- Connects the first coil of phase U to the power lead, inside a linear motor's resin-cast coil.
- Datum: middle of the core at the tooth tips; x toward the lead end, z up to the yoke.
- Start: the coil's end, a 1.8 mm wire, stands upright at (150.3, 74.2) up to z = 34.8. The tail lies against its +x side for at least 2.5 mm, the length of the crimp band.
- End: a crimp cap with its mouth at (184.9, 53.9, 16.2), pointing toward -y and down, 66° from vertical. It grips 6.5 mm.
- Keep clear of the core (side at y = 67.5, end at x = 182.75), the earth wire at y = 71.4, z = 33.9, and the V wire, which comes down through (184.9, 74.2, 30.4).
- The coil's bobbin ends at z = 29.5 and may be touched.
- 14.4 A continuous, 53.9 A peak; up to 120 °C.
- 2,000 a year.

Solid enamelled copper keeps its bent shape until the resin sets, which stranded wire would not. At 1.8 mm it matches the coil's wire, so one band fits both, and it carries 14.4 / 2.54 = 5.7 A/mm².

The wire starts at z = 34.8 and runs down beside the coil's end, 2.5 mm of it straight for the band. It turns along x at z = 30.4, where it rests on the bobbin's flange and passes 1.7 mm below the earth wire.

Staying at y = 74.2 would run it into the V wire at the lead end. So it steps across to y = 71.4, still 3 mm from the core's side. At x = 184.9, 1.25 mm beyond the core's end, it turns down and across, then bends into the cap's direction and goes 6.5 mm in.

The band's teeth cut through the enamel, but the cap is a plain crimp and doesn't: on an enamelled end, phase U may get no contact. So the tail's last 6.5 mm, all that the cap grips, is stripped to bare copper with a rotary stripper before the wire is bent. The rest keeps its enamel.

All bends have a 1.9 mm centre-line radius, so one bending tool makes them.

The part in build123d (millimetres):

```python
"""Wide U tail."""

import math
from build123d import *

WIDE, NARROW = UNITS = (0, 1)
MAGNET_W = (135, 30)
GLUE_LINE = 0.1
COIL_H = (38, 29)
FACE_T = (2, 1.5)
BOLT_PITCH = (89.5, 52.5)
BOLT_ROWS = 4
TEETH = 12
TOOTH_W = (13.5, 6.8)
WIRE_D = (1.8, 0.7)
WIRE_PITCH = (1.88, 0.76)  # over the enamel
LAYERS = (4, 6)
TURNS = (13, 23)  # a layer; 50.5 and 136.5 a coil
NESTING = math.cos(math.radians(30))  # along the slots, each layer lies in the grooves of the one before
RIDE = 0.2  # in pitches: the last turn of a layer leans out this far as it climbs to the next
WIRE_R = (1.9, 1.2)  # bends of ends and links
BOBBIN_WALL = (1, 0.9)
BOBBIN_END_WALL = (1.5, 1.2)
BOBBIN_RIM_T = 0.9
BOBBIN_PLAY, BOBBIN_END_PLAY = 0.1, 0.3  # to the tooth of the longest stack
BOBBIN_DRAFT = 0.5
BARREL_R = (1.9, 1.2)
WIRE_PLAY = 0.2  # to the flanges' rims, and in the slot for the inner end
SEPARATOR_T = 0.25  # film between two phases, and toward each end tooth
POST_Y = (74.2, 19.7)
LANE_OFF = (2.8, 2)
LANE_Z = ((30.4, 33.9), (22, 25.4))
INNER, OUTER = -1, 1
LOWER, UPPER = 0, 1
JOG_L = (7, 3.5)
LAP = (2.5, 2.6)  # of each joint; a toothed brass band is crimped round it, through the enamel
PINCH = 0.03  # the band presses the wires together
PHASES = {"U": (1, 2, 8, 7), "V": (5, 6, 12, 11), "W": (4, 3, 9, 10)}
TAILS = {"W": (OUTER, LOWER), "V": (OUTER, UPPER), "U": (INNER, LOWER), "earth": (INNER, UPPER)}
TAIL_X = (184.9, 108.9)  # where the tails turn down
CORE_OFF = (2.3, 1.7)  # each core, from the lead's axis
FAN = 33  # from one splice to the next; the first points down
STAGGER = (0, 0, 1.5, 4.5)  # each cap, beyond its core's bend
CRIMP_L = 6.5  # in the cap; this end is stripped of its enamel
EARTH_DOWN = 3.4  # under the core's back
LUG_L = (8, 6.5)
LUG_T = (0.8, 0.5)  # as much copper as a phase has
BEND_TIMES = 3.1  # bend radius over diameter
POWER_Y, POWER_Z = (66, 19.7), (20.5, 17)
CORE_D = (2.9, 1.8)
CORE_H = [COIL_H[u] - FACE_T[u] for u in UNITS]
STACK = MAGNET_W
TOOTH_PITCH = [BOLT_PITCH[u] * BOLT_ROWS / TEETH for u in UNITS]
BARREL_H = [(TURNS[u] + 0.5 + 2 * RIDE) * WIRE_PITCH[u] for u in UNITS]
BOBBIN_W = [TOOTH_PITCH[u] - SEPARATOR_T - 2 * GLUE_LINE for u in UNITS]
BOBBIN_H = [BARREL_H[u] + 2 * BOBBIN_RIM_T + BOBBIN_W[u] * math.tan(math.radians(BOBBIN_DRAFT)) for u in UNITS]
BARREL_W = [TOOTH_W[u] + 2 * (BOBBIN_PLAY + BOBBIN_WALL[u]) + BOBBIN_H[u] * math.tan(math.radians(BOBBIN_DRAFT)) for u in UNITS]
BARREL_L = [STACK[u] + 2 * (BOBBIN_END_PLAY + BOBBIN_END_WALL[u]) for u in UNITS]
CORE_R = [BEND_TIMES * CORE_D[u] for u in UNITS]


def row(count, pitch):
    """Evenly spaced places about 0, the highest first."""
    return [((count - 1) / 2 - k) * pitch for k in range(count)]


def tooth_x(u, number):
    return row(TEETH, TOOTH_PITCH[u])[number - 1]


def post_x(u, number):
    """Where the outer end of that coil stands up."""
    return tooth_x(u, number) - layer_line(u, LAYERS[u] - 1)[0]


def lane_y(u, lane):
    return POST_Y[u] + lane * LANE_OFF[u]


def path(route):
    """Straights and arcs through (x, y, z) corners; each inner corner has its radius as a fourth number."""
    edges, at = [], Vector(route[0][:3])
    for before, here, after in zip(route, route[1:], route[2:]):
        corner = Vector(here[:3])
        come, go = (corner - Vector(before[:3])).normalized(), (Vector(after[:3]) - corner).normalized()
        cut = here[3] * math.tan(math.radians(come.get_angle(go)) / 2)
        if (corner - come * cut - at).length > 1e-6:
            edges.append(Edge.make_line(at, corner - come * cut))
        at = corner + go * cut
        edges.append(Edge.make_tangent_arc(corner - come * cut, come, at))
    return [*edges, Edge.make_line(at, route[-1][:3])] if (at - route[-1][:3]).length > 1e-6 else edges


def start_plane(route):
    """Square to a route at its start, with x level."""
    heading = (Vector(route[1][:3]) - Vector(route[0][:3])).normalized()
    level = Vector(0, 0, 1).cross(heading)
    return Plane(route[0][:3], x_dir=level if level.length else (0, 1, 0), z_dir=heading)


def strand(d, route):
    """A round wire or lead, laid along a route."""
    with BuildPart() as laid:
        with BuildSketch(start_plane(route)):
            Circle(d / 2)
        sweep(path=Wire(path(route)))
    return laid.part


def earth_hole(u):
    return row(BOLT_ROWS, BOLT_PITCH[u])[0], CORE_H[u] - EARTH_DOWN


def layer_line(u, layer):
    """Half width, half length and corner radius of that layer's wire. The layers cross each other in the end turns."""
    nested, crossed = (0.5 + layer * NESTING) * WIRE_PITCH[u], (0.5 + layer) * WIRE_PITCH[u]
    return BARREL_W[u] / 2 + nested, BARREL_L[u] / 2 + crossed, BARREL_R[u] + nested


def leg(u, x, toward, side, rise):
    """A link's end, about the line of the coils' ends and its own level: it lies along a coil's end at x, then turns along the coil and out to its lane."""
    r, x = WIRE_R[u], x + toward * (WIRE_D[u] - PINCH)
    jog = x + toward * 1.5 * r
    return [(x, 0, rise * (r + LAP[u])), (x, 0, 0, r), (jog, 0, 0, r), (jog + toward * JOG_L[u], side * LANE_OFF[u], 0, r)]


def spoke(u, name, x, out):
    """A point so far out along the way that this core takes from its seat in the power lead."""
    k = list(TAILS).index(name)
    seat, way = math.radians(90 * k), math.radians(FAN * k)
    return x, POWER_Y[u] + CORE_OFF[u] * math.cos(seat) - out * math.sin(way), POWER_Z[u] - CORE_OFF[u] * math.sin(seat) - out * math.cos(way)


def cap_mouth(u, name):
    return CORE_R[u] + STAGGER[list(TAILS).index(name)] + WIRE_PLAY


def tail_route(u, name):
    """From a coil's outer end, or from the earth lug, along its lane and down into its cap."""
    (lane, level), r, x = TAILS[name], WIRE_R[u], TAIL_X[u]
    y, z, mouth = lane_y(u, lane), LANE_Z[u][level], cap_mouth(u, name)
    if name in PHASES:
        end = leg(u, post_x(u, PHASES[name][0]), 1, lane, 1 if level == LOWER else -1)
        start = [(along, POST_Y[u] + across, z + up, *bend) for along, across, up, *bend in end]
    else:
        tip, on_lug = earth_hole(u)[0] + LUG_L[u], STACK[u] / 2 + LUG_T[u] + WIRE_D[u] / 2
        start = [(tip - LAP[u], on_lug, z), (tip, on_lug, z, r), (tip + JOG_L[u], y, z, r)]
    between = [(x, POST_Y[u], LANE_Z[u][LOWER], r)] if (lane, level) == (OUTER, UPPER) else []  # it passes between the two lower tails
    return [*start, (x, y, z, r), *between, (*spoke(u, name, x, mouth - r), r), spoke(u, name, x, mouth + CRIMP_L)]


u = WIDE
route = tail_route(WIDE, "U")

result = strand(WIRE_D[u], route)
```
